Tools bolt to the robot's last joint through this piece. Its outer side must follow ISO 9409-1-40-4-M6: four M6 and a 6 mm dowel on a 40 mm circle, a 50 mm register 8 mm long, and a 25 mm recess left free for 6 mm.

The inner side meets a reducer's output, 36 mm across, with six M3 threads on an 18 mm circle and a 3 mm pin hole 15 mm from the axis, midway between two of the threads. The tool face must lie 14.5 mm ahead of the output's face. The reducer's housing, 54 mm across, stands still 2.5 mm behind that face.

Drive torque peaks at 16 N m; M3 screws may be pulled to 2.5 kN. The joint's zero is read by eye against a dimple on the fixed nose behind; at zero it stands 135° clockwise from the pin hole, seen from the tool. Spatter and bare hands are normal. 300 a year.

The register and recess can't be painted, so I use stainless 303 and turn both in one chucking, which keeps them true to each other.

The disc is 55 mm across. At the back a rim laps 1.5 mm over the 36 mm output and centres the flange on it, leaving 1 mm to the housing.

The six M3 screws go in from the recess. Its floor is 8.5 mm from the output, and the heads are sunk so that 5 mm of steel stays under them. They end 0.5 mm below the floor, so the recess is free for its full 6 mm. Friction holds 6 × 2,500 × 0.15 × 0.009 = 20 N m against 16.

A reamed 3 mm hole takes the pin that clocks the joint, and a small dimple in the rim marks zero. The M6 holes reach 1 mm in over the output's edge. Were they threaded right through, a tool screw that enters more than 14.5 mm would bear on that edge and prise the flange off its seat. So the thread stops at 13.2 mm, and only its 5 mm core runs through. A longer screw jams there before it clamps the tool, so the robot's manual must limit tool screws to 13 mm below the tool face.

CAD program (CadQuery, mm):

```python
"""Tool flange."""

import math
import cadquery as cq

SLIP = 0.03
LEAD = 0.5  # lead-in chamfer
PITCH = {3: 0.5, 4: 0.7, 5: 0.8, 6: 1, 8: 1.25, 10: 1.5, 12: 1.75, 20: 2}  # M20 is a fine thread
CLEAR = {3: 3.4, 4: 4.5, 5: 5.5, 6: 6.6, 8: 9, 10: 11, 12: 14}
SINK = {3: 6.5, 4: 8, 5: 9.5, 6: 11, 8: 14}
DRILL_POINT, JIG_POINT = 140, 118
WRIST = 105


def polar(r, angle, x=0, y=0):
    return x + r * math.cos(math.radians(angle)), y + r * math.sin(math.radians(angle))


def ring(d, count, start=0):
    """The places on a bolt circle."""
    return [polar(d / 2, start + 360 * k / count) for k in range(count)]


def tip(d, point):
    """Length of a drill's point."""
    return d / 2 / math.tan(math.radians(point / 2))


J6_PROUD = 2.5  # of the output over the housing
J6_LENGTH = 18  # of the housing
J6_OUTPUT = 36
J6_OUTPUT_CIRCLE, J6_OUTPUT_SCREWS, J6_OUTPUT_SCREW = 18, 6, 3
J6_DOWEL, J6_DOWEL_CIRCLE = 3, 30
J6_MARK = 135
NOSE_END = 70
J6_FACE = NOSE_END + J6_LENGTH + J6_PROUD
FLANGE_D, FLANGE_REGISTER, FLANGE_RECESS, FLANGE_CIRCLE, FLANGE_DOWEL, REGISTER_LENGTH, RECESS_DEPTH = 55, 50, 25, 40, 6, 8, 6
FLANGE_GRIP = 5
TOOL_THREAD = 13.2  # stops a long tool screw short of the output's edge; only the core runs through


def slip(d):
    """Radius of a pilot that slips into a bore of diameter d."""
    return (d - SLIP) / 2


OUTPUT_LAP = 1.5
FLANGE_FACE = WRIST - J6_FACE
SHOULDER = FLANGE_FACE - REGISTER_LENGTH
RECESS_FLOOR = FLANGE_FACE - RECESS_DEPTH

# half section (r, z)
TOOL_FLANGE = [
    (0, 0),
    (J6_OUTPUT / 2, 0),
    (J6_OUTPUT / 2, -OUTPUT_LAP + 0.3),
    (J6_OUTPUT / 2 + 0.3, -OUTPUT_LAP),
    (FLANGE_D / 2 - LEAD, -OUTPUT_LAP),
    (FLANGE_D / 2, -OUTPUT_LAP + LEAD),
    (FLANGE_D / 2, SHOULDER - 0.3),
    (FLANGE_D / 2 - 0.3, SHOULDER),
    (slip(FLANGE_REGISTER), SHOULDER),
    (slip(FLANGE_REGISTER), FLANGE_FACE - LEAD),
    (slip(FLANGE_REGISTER) - LEAD, FLANGE_FACE),
    (FLANGE_RECESS / 2 + LEAD, FLANGE_FACE),
    (FLANGE_RECESS / 2, FLANGE_FACE - LEAD),
    (FLANGE_RECESS / 2, RECESS_FLOOR),
    (0, RECESS_FLOOR),
]
TOOL_BOLTS = ring(FLANGE_CIRCLE, 4, 45)

recess = cq.Workplane("XY", origin=(0, 0, RECESS_FLOOR))
face = cq.Workplane("XY", origin=(0, 0, FLANGE_FACE))

part = (
    cq.Workplane("XZ")
    .polyline(TOOL_FLANGE)
    .close()
    .revolve(360, (0, 0, 0), (0, 1, 0))
    # output screws
    .copyWorkplane(recess)
    .pushPoints(ring(J6_OUTPUT_CIRCLE, J6_OUTPUT_SCREWS))
    .cboreHole(CLEAR[J6_OUTPUT_SCREW], SINK[J6_OUTPUT_SCREW], RECESS_FLOOR - FLANGE_GRIP)
    # tool threads, with the core drilled through
    .copyWorkplane(face)
    .pushPoints(TOOL_BOLTS)
    .cboreHole(6 - PITCH[6], 6, TOOL_THREAD)
    # dowel to the reducer
    .copyWorkplane(face)
    .pushPoints([(0, -J6_DOWEL_CIRCLE / 2)])
    .hole(J6_DOWEL)
)

# reamed hole for the tool's dowel, over its pilot
pilot = FLANGE_DOWEL - 0.2
tool_dowel = (
    cq.Workplane("XZ", origin=(0, FLANGE_CIRCLE / 2, FLANGE_FACE))
    .polyline([
        (0, 0),
        (FLANGE_DOWEL / 2, 0),
        (FLANGE_DOWEL / 2, -6),
        (pilot / 2, -6),
        (pilot / 2, -7),
        (0, -7 - tip(pilot, DRILL_POINT)),
    ])
    .close()
    .revolve(360, (0, 0, 0), (0, 1, 0))
)

# a dimple by which an axis is read; the sketch's y points out of the rim
rim = cq.Plane(
    origin=(*polar(FLANGE_D / 2, J6_MARK), 1.5),
    xDir=(0, 0, 1),
    normal=(*polar(1, J6_MARK + 90), 0),
)
mark = (
    cq.Workplane(rim)
    .polyline([(0, 0.6), (2.5 / 2, 0.6), (2.5 / 2, -0.8), (0, -0.8 - tip(2.5, JIG_POINT))])
    .close()
    .revolve(360, (0, 0, 0), (0, 1, 0))
)

result = part.cut(tool_dowel).cut(mark)
```
